When a robot's shoulder turns past its range, a steel block under the arm meets the side of the base. This piece cushions that contact. Datum: the shoulder's axis and the arm's underside; x along the arm, z down, mm.
- Block: 12 high, a wedge in plan with straight sides round four corners: radius 8 at (−120, ±8), radius 4 at (−103, ±34). Two 4 mm holes run through it along x, at y ±9.5, z 6.
- Base: a nearly flat side, 29 from its centre line, struck at a lever of 97.
- The arm works to ±134°; contact should come between 138° and 144°.
- Load: 1,310 N on a corner, from slow overruns.
- Nothing may hang lower than the block.
- 3,000 a year, for dry rooms.

The pad must stay on while a corner is pushed and dragged along the base. It is therefore black TPU, moulded straight over the block. The melt runs through the two cross holes and ties the front and back of the skin together, so it needs no glue or screws.

The skin is 4 mm thick all round the sides. At a lever of 97 mm each millimetre brings the contact forward by about 0.6°, so this skin moves it from about 144° to 142°. That leaves 8° beyond the working range.

Top and bottom stay bare: the steel sits directly on the arm, and the pad ends level with the block. The lower outer edge has a 1 mm round. The outline keeps the wedge's shape with larger corner radii, 12 and 8 mm, which spread the contact.

The pad softens a slow overrun only; the steel behind it carries the force.

CAD program (OpenSCAD, mm):

```openscad
// Stop pad.

$fn = 96;

WEDGE_NOSE = [-120, 8, 12];  // x, y and radius of the pad's outer rounds; the block's radii are smaller by the skin
WEDGE_CORNER = [-103, 34, 8];
WEDGE_HEIGHT = 12;
WEDGE_SKIN = 4;
WEDGE_KEYS = [[-9.5, 6], [9.5, 6]];
STOP_KEY_D = 4;
RIM_FILLET = 1;
eps = 0.01;

// The shoulder stop's outline: straight sides round its four rounds.
module wedge_plan(inset) {
    hull()
        for (corner = [WEDGE_NOSE, WEDGE_CORNER], side = [-1, 1])
            translate([corner[0], side * corner[1]])
                circle(r = corner[2] - inset);
}

module wedge_core() {
    difference() {
        translate([0, 0, -eps])
            linear_extrude(WEDGE_HEIGHT + 2 * eps)
                wedge_plan(WEDGE_SKIN);
        rotate([90, 0, 90])
            for (key = WEDGE_KEYS)
                translate(key)
                    cylinder(d = STOP_KEY_D, h = 300, center = true);
    }
}

// A post with its top edge filleted.
module rounded_post(r, height, fillet) {
    rotate_extrude()
        polygon(concat(
            [[0, 0], [r, 0]],
            [for (i = [0:24])
                let (a = i * 90 / 24)
                [r - fillet + fillet * cos(a), height - fillet + fillet * sin(a)]],
            [[0, height]]
        ));
}

module pad() {
    difference() {
        hull()
            for (corner = [WEDGE_NOSE, WEDGE_CORNER], side = [-1, 1])
                translate([corner[0], side * corner[1], 0])
                    rounded_post(corner[2], WEDGE_HEIGHT, RIM_FILLET);
        wedge_core();
    }
}

pad();
```
